A syringe barrel, 17.5 mm across, lies in three upright 3 mm cradle plates on a toy truck, and needs a cover that keeps it down and helps to hold its flange when a thumb pushes forwards with 50 N, about half of which may come this way. Measured forwards from the flange's rear face, the cradles stand at 8.5, 20.5 and 32.5 mm, and each sends up two prongs, 3.5 mm wide and 10.65 mm either side of the axis, from shoulders level with the barrel's top; the prongs have notches for a 1.3 mm rubber band beginning 3 mm above those shoulders. The flange is 1.8 mm thick, rises 7.25 mm above the barrel and is 17.6 mm wide at barrel-top level. A child must be able to take the cover off to free the syringe; 2,000 a year are required.

One band should hold the cover and release it, so the sheet must end where the prongs' notches begin: 3 mm thick. It is laser-cut MDF, like any flat plate with narrow slots at this volume.

Six slots of 3.75 × 3.25 mm drop over the prongs. The cover is 33 mm wide, which leaves 4 mm of board outside them.

The flange comes up through a slot of 2.2 × 21 mm. That gives 0.4 mm of play along the barrel and 1.7 mm at each end, and because the flange is caught in the slot the barrel can turn only slightly. Ahead of the slot the middle of the plate is solid, so half the thumb's push only bears on its edge: 25/(17.6 × 3) = 0.5 MPa.

The cover is 46 mm long. It ends 5.5 mm behind the flange's rear face, leaving a 5.3 mm strip that takes the pull when the plunger is drawn out.

The part in CadQuery (millimetres):

```python
"""Control cap.

Forwards is -x, and the flange's rear face stands at x = 164.5; y = 0 is the barrel's axis and z = 0 the cover's underside.
"""

import cadquery as cq

SIDES = (-1, 1)
T = 3
PLAY = 0.25  # of a tab in its slot
FLANGE_T = 1.8
CONTROL = dict(d=17.5, bore=15.9, length=71.5, ears=32, wide=21, rod=14, neck=10, disc=18, plunger=86, ticks=60, step=1)
CONTROL_FLANGE_X = 164.5
SADDLE_PITCH = 12
SADDLE_PLAY = 0.3
PRONG_W = 3.5
CONTROL_CRADLE_X = 144
CONTROL_SADDLE_X = [CONTROL_CRADLE_X + k * SADDLE_PITCH for k in (-1, 0, 1)]
CAP_L = 46
CAP_PAST_FLANGE = 5.5
CAP_R = 3
CONTROL_CAP_W = 33
EAR_SLOT_W = 2.2
CONTROL_EAR_SLOT = 18


def prong_y(syringe):
    return (syringe["d"] + SADDLE_PLAY + PRONG_W) / 2


rear = CONTROL_FLANGE_X + CAP_PAST_FLANGE

prong_slots = (
    cq.Workplane("XY")
    .pushPoints([(x, side * prong_y(CONTROL)) for x in CONTROL_SADDLE_X for side in SIDES])
    .rect(T + PLAY, PRONG_W + PLAY)
    .extrude(T)
)
ear_slot = (
    cq.Workplane("XY")
    .center(CONTROL_FLANGE_X - FLANGE_T / 2, 0)
    .rect(EAR_SLOT_W, CONTROL_EAR_SLOT + T)
    .extrude(T)
)

cap = (
    cq.Workplane("XY")
    .center(rear - CAP_L / 2, 0)
    .rect(CAP_L, CONTROL_CAP_W)
    .extrude(T)
    .edges("|Z")
    .fillet(CAP_R)
    .cut(prong_slots)
    .cut(ear_slot)
)

result = cap
```
